- Upright middle member of a two-stage telescopic arm. It moves 450 mm up and down on a slide and carries the second stage.
- Datum: the seat of its own size 20 rail (720 mm long, starting 7.5 mm up, M5 every 60 mm), and the lower end.
- Opposite that seat, 76 mm away: two idlers on M10 studs, 25 and 710 mm up. Each takes 800 N of belt pull, 25.5 mm out from its seat.
- On one flank, 22 mm from the rail's centreline: a size 15 rail for the second stage, 600 mm long, M4 every 60 mm, starting 15 mm up and centred 51 mm from the datum seat.
- On the other flank, also at 22 mm: two anchors of a lift belt pulling 650 N, centred 25 mm from the datum seat. Each sits on two M5 screws, 22 mm apart and 19 mm from its end of the part.
- End plates 735 mm apart, each on four M5 screws at 66 × 28 mm, centred on the box.
- Bending from fore-and-aft acceleration: about 35 N m. Lifted at 10 m/s², so mass counts.
- 400 a year.

The four faces sit at fixed distances, so the section is a 76 × 44 mm box and the work lies in its walls. Each is as thick as its threads need: 9 mm under the M5 rail screws, 15 mm behind the M10 studs, 7 mm under the M4 rail and 6 mm at the anchors. Walls this uneven call for an extrusion in 6063-T6. A cavity 735 mm long can't be milled from a solid bar.

It weighs 1,732 mm² × 735 mm × 2.7 g/cm³ = 3.4 kg. The 35 N m gives only 35,000 × 22 / 410,000 ≈ 2 MPa, so strength is ample.

Extruded faces aren't straight enough for rails. Both rail sides carry 2 mm of stock, which is milled away except for a 4 mm strip that locates the rail's edge. The other holes are drilled in a jig.

The part in OpenSCAD (millimetres):

```openscad
// Runner first stage. Origin: middle of its lower end, z up. The size 20 rail's seat is at x = -38, the second stage's rail at y = -22, the belt anchors at y = 22.

$fn = 96;
eps = 0.01;

RAIL_PITCH = 60;
// Profile rail and block, ISO 12090-1.
GUIDE_20_SIZE = 20;
GUIDE_20_SCREW = 5;
GUIDE_20_HIGH = 30;
GUIDE_15_SIZE = 15;
GUIDE_15_SCREW = 4;

IDLER_THREAD = 10;
ROLLER_OUT = 20;  // the belt's middle above the face that carries the stud
ANCHOR_LONG = 62;
ANCHOR_SCREW = 5;
ANCHOR_SCREW_ALONG = 49;
ANCHOR_SCREW_ACROSS = 11;
RAIL_SHOULDER = 2;  // the extrusions have so much stock on their rail faces, of which a strip stays as the rail's shoulder
SHOULDER_WIDE = 4;

SLIDE_THICK = 16;
LIFT_MOUNT = 35;
STAGE_WIDE = 76;
STAGE_DEEP = 44;
STAGE_LONG = 735;
LIFT_MOUNT_FACE = SLIDE_THICK + LIFT_MOUNT;
STAGE_AT_X = SLIDE_THICK + GUIDE_20_HIGH + STAGE_WIDE / 2;
STAGE_ROOM = [[-29, 23], [-16, 15]];
LIFT_RAIL = 720;
TIP_RAIL = 600;
TIP_X = 13;
LIFT_RAIL_Z = STAGE_LONG / 2;
TIP_RAIL_Z = 15 + TIP_RAIL / 2;
LIFT_BELT_X = LIFT_MOUNT_FACE + ROLLER_OUT - STAGE_AT_X;
ANCHOR_GAP = 6;
ANCHOR_SCREW_Z = ANCHOR_GAP + ANCHOR_LONG - ANCHOR_SCREW_ALONG;
DOUBLING_Z = [25, 710];
END_PLATE = 9.53;
END_SCREW = 5;
END_SCREW_LONG = 20;
END_SCREW_PITCH = 0.8;

left = STAGE_ROOM[0][0];
right = STAGE_ROOM[0][1];
front = STAGE_ROOM[1][0];
back = STAGE_ROOM[1][1];
w = STAGE_WIDE / 2;
d = STAGE_DEEP / 2;
lift_edge = -GUIDE_20_SIZE / 2;
tip_edge = TIP_X + GUIDE_15_SIZE / 2;

function rail_screws(length) =
    let (count = floor((length - 20) / RAIL_PITCH) + 1)
    [for (k = [0 : count - 1]) (k - (count - 1) / 2) * RAIL_PITCH];

module oblong(xs, ys, radius = 0) {
    translate([xs[0], ys[0]])
        offset(r = radius) offset(delta = -radius)
            square([xs[1] - xs[0], ys[1] - ys[0]]);
}

module profile() {
    difference() {
        union() {
            hull() {
                polygon([[-w, -d], [w - 1, -d], [w, 1 - d], [w, d], [-w, d]]);
                translate([w - 1, 1 - d]) circle(1);
            }
            oblong([-w - RAIL_SHOULDER, 1 - w], [lift_edge - SHOULDER_WIDE, lift_edge]);
            oblong([tip_edge, tip_edge + SHOULDER_WIDE], [d - 1, d + RAIL_SHOULDER]);
        }
        oblong(STAGE_ROOM[0], STAGE_ROOM[1], 3);
    }
}

module bore_x(d, span, y, z) {
    translate([span[0], y, z]) rotate([0, 90, 0])
        cylinder(d = d, h = span[1] - span[0]);
}

module bore_y(d, span, x, z) {
    translate([x, span[0], z]) rotate([-90, 0, 0])
        cylinder(d = d, h = span[1] - span[0]);
}

// Blind, with the tap drill running on.
module end_taps() {
    end = END_SCREW_LONG + 1.5 - END_PLATE;
    for (x = [-33, 33], y = [-14, 14])
        translate([x, y, -eps]) {
            cylinder(d = END_SCREW, h = end + eps);
            cylinder(d = END_SCREW - END_SCREW_PITCH, h = end + 3 * END_SCREW_PITCH + eps);
        }
}

module stage() {
    difference() {
        linear_extrude(STAGE_LONG) profile();

        for (z = rail_screws(LIFT_RAIL))
            bore_x(GUIDE_20_SCREW, [-w - eps, left + eps], 0, LIFT_RAIL_Z + z);

        for (z = DOUBLING_Z)
            bore_x(IDLER_THREAD, [right - eps, w + eps], 0, z);

        for (x = [-ANCHOR_SCREW_ACROSS, ANCHOR_SCREW_ACROSS],
             z = [ANCHOR_SCREW_Z, STAGE_LONG - ANCHOR_SCREW_Z])
            bore_y(ANCHOR_SCREW, [-d - eps, front + 3], LIFT_BELT_X + x, z);

        for (z = rail_screws(TIP_RAIL))
            bore_y(GUIDE_15_SCREW, [back - eps, d + eps], TIP_X, TIP_RAIL_Z + z);

        end_taps();
        translate([0, 0, STAGE_LONG]) mirror([0, 0, 1]) end_taps();
    }
}

// the runner arm is the main arm's mirror image
mirror([0, 1, 0]) stage();
```
